- A mains contact in the rear plug of a power module that is plugged in live: 12 A at 400 V.
- Datum: the plug's floor, on which the shelf's socket seats. The shroud's mouth is 16 mm above it.
- Socket contact: for round pins of 2.5 mm.
- Plug floor: bore 2.65, with a recess 3.8 across and 1.5 deep on the socket side. The bore's sleeve ends 7 mm behind the datum.
- Behind the sleeve lies a copper tag, 1 mm thick with a 2.1 mm hole, to be soldered on.
- The socket pushes the pin on mating and pulls it on parting.
- Order of contact: after the earth pin (15 mm tall) and the battery pre-charge pin (12.5), well before the output's last pins (8).
- Three in each module, 60,000 a year.

The neighbours leave a stepped round part 20.5 mm long. At this quantity it is cold headed from brass C260 in two blows, with no chips, and silver plated.

Brass is enough: the shank has 4.9 mm², so 12 A is 2.4 A/mm², and the 2 mm tail carries 3.8.

The pin stands 11.5 mm above the floor. That puts it 3.5 behind earth, 1 behind pre-charge and 3.5 ahead of the output's last pins.

A collar 3.5 across and 1.5 thick sinks into the recess and takes the push, flush with the floor so that the socket still seats. The 2 mm tail starts with a small shoulder at the sleeve's end. It goes through the tag and 1 mm beyond, for the solder, and the tag then takes the pull. The nose is rounded by 0.9 mm to find the socket.

The part in OpenSCAD (millimetres):

```openscad
// Phase pin.

$fn = 96;

D = 415;
AC_PLUG = [-56, 45, 15.5, D + 13, D - 3];
LEG_Y = 404.5;
AC_PIN_D = 2.5;
PHASE_L = 11.5;
COLLAR = 1.4;
COLLAR_T = 1.5;
TAG_T = 1;
TAG_TAIL_D = 2;
TAG_Y = LEG_Y + TAG_T / 2;

// Points of a quarter arc, counterclockwise from angle a.
function quarter(centre, radius, a) =
    let (n = $fn / 4)
    [for (i = [0 : n]) centre + radius * [cos(a + 90 * i / n), sin(a + 90 * i / n)]];

// Along z from the housing's floor: tail, neck, sunk collar, shank and round nose.
module make_pin(d, length, neck, tail_d, tail_l) {
    r = d / 2;
    collar = COLLAR * d / 2;
    tail = tail_d / 2;
    start = -neck - tail_l;
    nose = 0.36 * d;
    fillet = 0.08 * d;

    rotate_extrude()
        polygon(concat(
            [[0, start]],
            quarter([tail - fillet, start + fillet], fillet, -90),
            [[tail, -neck], [r, -neck], [r, -COLLAR_T]],
            quarter([collar - fillet, -COLLAR_T + fillet], fillet, -90),
            quarter([collar - fillet, -fillet], fillet, 0),
            [[r, 0]],
            quarter([r - nose, length - nose], nose, 0),
            [[0, length]]
        ));
}

TAG_TAIL = [TAG_TAIL_D, TAG_T + 1];

make_pin(AC_PIN_D, PHASE_L, AC_PLUG[4] - TAG_Y, TAG_TAIL[0], TAG_TAIL[1]);
```
